Landing loads of a 40 kg drone enter its plywood fuselage through small metal feet. This one, needed 80 times a year, stands against the forward face of a frame 6 thick; take that face as y = 0, with y forward, and z from the belly datum. The frame has a slot from z = 38 to 50. A plywood keelson runs forward right beside the foot, 4 from its middle plane, with its top at z = 54, where a floor lies on it. The skin passes at about z = 24. Below, at z = 10, a landing gear mount with a pad 38 long is bolted on from outside by two M4 screws at y = 7 and 31. The foot takes 330 N upward in a level landing, 1,100 N when one leg lands alone and, in a drifting landing, 24 N m of pitch.

Screws that are undone from outside need metal threads, and plywood needs a large glue face. A milled aluminium plate, 8 thick, gives both.

The sole is 38 long, like the pad, and stands at z = 10, clear of the skin, so the mount presses on metal and not on the shell. The M4 threads are 14 deep. If the pad tips about its far edge, 24 N m pull the outer screw with 24,000 / 31 = 770 N, which that depth holds easily.

Above the skin the foot is bonded along the keelson, over about 1,000 mm², so 1,100 N make 1.1 MPa in the glue. An arm reaches to y = 70, tapering from 19 to 8 deep, and spreads the pitching moment along the wood. A tab, 6 long and 12 high, stands in the frame's slot and carries load into the frame directly. A round relief under the tab lets it seat against a square edge.

A slot of 26 by 10 takes out metal above the threads.

The part in build123d (millimetres):

```python
"""Front gear foot. Drawn from the wing frame, in which its tab stands; bonded along a keelson. Its sole passes through the belly."""

from build123d import *

PLY = 6
GEAR_PAD = (14, 38)
GEAR_ZS = (-12, 10)
GEAR_BOLT_Y = 12
GEAR_THREAD = (14, 17)
GEAR_FOOT, GEAR_FOOT_TIP = (8, 70), (8, 19)  # thickness and length; depth at its tip and over the skin
KEELSON_TOPS, KEELSON_TAB = {"Front": (54, 54), "Rear": (64, 76)}, (4, 12)  # at the wing frame and at the far end; the tabs' drop and height
CUT = Mode.SUBTRACT


def rod(start, end, d):
    way = Vector(end) - Vector(start)
    return Solid.make_cylinder(d / 2, way.length, Plane(start, z_dir=way))


name = "Front"

(thickness, length), (tip, root), sole, bottom = GEAR_FOOT, GEAR_FOOT_TIP, GEAR_PAD[1], GEAR_ZS[1]
top = KEELSON_TOPS[name][0] - KEELSON_TAB[0]
tab = top - KEELSON_TAB[1]
with BuildPart() as foot:
    with BuildSketch(Plane.YZ) as outline:
        Polygon((0, bottom), (sole, bottom), (sole, top - root), (length, top - tip), (length, top), (-PLY, top), (-PLY, tab), (0, tab), align=None)
        fillet(outline.vertices().filter_by(lambda v: abs(v.X - sole) < 1e-6 and v.Y > bottom), 4.1)
        with Locations((0, tab - 2.1)):
            Circle(2.1, mode=CUT)
        with Locations((sole / 2, top - 11)):
            SlotOverall(26, 10, mode=CUT)
    extrude(amount=thickness / 2, both=True)
    for y in (sole / 2 - GEAR_BOLT_Y, sole / 2 + GEAR_BOLT_Y):
        add([rod((0, y, bottom), (0, y, bottom + depth), d) for depth, d in zip(GEAR_THREAD, (4, 3.3))], mode=CUT)

result = foot.part
```
